We need the front cover for an outdoor wall box that holds a plug-in electricity meter: it sheds rain, keeps the meter in, and lifts off over it. From the meter's axis and the box's front edges, the glass is 160 mm across and 100 mm deep, and the 176 mm flange needs the space from 2.8 mm behind to 6.2 mm ahead; the sides measure 282 mm, 285 over centring dimples, and widen to 290 from 17 mm back; the roof's skirt ends 174 mm up, its inner face 3.7 mm ahead; the floor is 222.5 mm down. The cover's weight hangs on a 44 x 2 mm tab, its top 203.5 mm down, the middle 52 mm under the floor stays free from 6 mm back, and a latch swings 90 degrees on a 4 mm pin 26 mm left and 194.5 mm down, and stands upright when open, its left edge 7 mm from the pin's axis; 20,000 a year.

The cover has to close against rain, yet drop off over the glass. It is pressed from 1.5 mm galvanised DX51D, folded on a brake and powder coated.

The top edge has no flange and slips 8 mm under the roof's skirt. With the foot eased down as it swings out 12 degrees, the opening's upper edge has 5 + 97 x (1 - cos 12) + 6 x sin 12 = 8.4 mm to drop over the glass. That just clears the lap, and needs trying with a meter.

The 170 mm opening overlaps the meter's flange by 3 mm, and a rim raised 6 mm makes room for it. The side flanges, 286 mm apart inside, lie in the box's step, so water runs down outside the wall. They clear each dimple by 0.5 mm before paint.

The tab passes through a 47 x 3 mm slot, whose upper edge carries the weight. A 60 mm notch in the lower flange keeps the floor's middle free, and a small raised stop halts the latch at 90 degrees.

The part in OpenSCAD (millimetres):

```openscad
// Cover. Face down: the weather face is z = 0, the lower edge y = 0.

$fn = 96;

T = 1.5;  // sheet
R = 1.5;  // inner bend radius
RO = T + R;
WIDTH = 290;
HEIGHT = 418;
METER_Y = 227;
SKIRT = 17;
SEAM = 0.5;
COVER_WIDTH = WIDTH - 1;
COVER_FLANGE = 20;
COVER_LAP = 8;
COVER_HEIGHT = HEIGHT - SKIRT + COVER_LAP;
NOTCH_W = 60;  // in the lower flange, round the seal tab and a 3 inch fitting
NOTCH_DEPTH = 13;
RIM_D = 184;  // passes a meter's glass of 160 and holds its flange of 176
RIM_H = 6;
OPENING = 170;
TAB_W = 44;
TAB_TOP = 23.5;
LATCH_DROP = 9;
LATCH_R = 7;
PIVOT_X = -26;
PIVOT_Y = TAB_TOP + LATCH_DROP;
STOP_D = 5;  // the open latch's stop
STOP_H = 0.9;
STOP_X = PIVOT_X - LATCH_R - STOP_D / 2;
STOP_Y = PIVOT_Y + 30;
RIVET_TAIL = 4;

span = COVER_WIDTH - 2 * RO;
tall = COVER_HEIGHT - RO;
eps = 0.01;
rim_fn = 360;

// Section of a quarter bend that starts at the origin, lying on the x axis.
module bend() {
    translate([0, RO])
        difference() {
            intersection() {
                circle(r = RO);
                translate([0, -RO]) square(RO);
            }
            circle(r = R);
        }
}

// A flange along x, bent up from the edge of a plate that lies toward -y; its ears close the corners.
module flange(length, height, ear = 0) {
    rotate([90, 0, 90])
        linear_extrude(height = length, center = true)
            bend();
    translate([-length / 2 - ear, R, RO])
        cube([length + 2 * ear, T, height - RO]);
}

// The rim's cone below z = 0, continued upward by extra.
module rim(extra = 0) {
    translate([0, METER_Y, -RIM_H])
        cylinder(h = RIM_H + extra, r1 = RIM_D / 2, r2 = RIM_D / 2 + RIM_H + extra, $fn = rim_fn);
}

module stop(extra = 0) {
    translate([-STOP_X, STOP_Y, -STOP_H])
        cylinder(h = STOP_H + extra, d = STOP_D);
}

module openings() {
    translate([0, METER_Y])
        circle(d = OPENING, $fn = rim_fn);
    translate([0, TAB_TOP - T])
        hull()
            for (x = [-TAB_W / 2, TAB_W / 2])
                translate([x, 0]) circle(r = T);
    translate([-PIVOT_X, PIVOT_Y])
        circle(r = RIVET_TAIL / 2 + 0.05);
}

module cover() {
    difference() {
        union() {
            translate([-span / 2, RO, 0])
                cube([span, tall, T]);
            for (a = [0, 180])
                translate([0, RO + tall / 2, 0])
                    rotate([0, 0, a])
                        translate([span / 2, 0, 0])
                            rotate([0, 0, -90])
                                flange(tall, COVER_FLANGE, R - SEAM);
            translate([0, RO, 0])
                rotate([0, 0, 180])
                    flange(span, COVER_FLANGE, RO);
            rim();
            stop();
        }

        // the side flanges end flush with the upper edge
        translate([-COVER_WIDTH / 2 - 1, COVER_HEIGHT, -1])
            cube([COVER_WIDTH + 2, RO, COVER_FLANGE + 2]);

        // notch in the lower flange
        translate([-NOTCH_W / 2, -T, COVER_FLANGE - NOTCH_DEPTH])
            cube([NOTCH_W, 2 * T + eps, NOTCH_DEPTH + eps]);

        // hollows of the rim and the stop
        translate([0, 0, T]) {
            rim(eps);
            stop(eps);
        }

        linear_extrude(height = 2 * (RIM_H + eps), center = true)
            openings();
    }
}

cover();
```
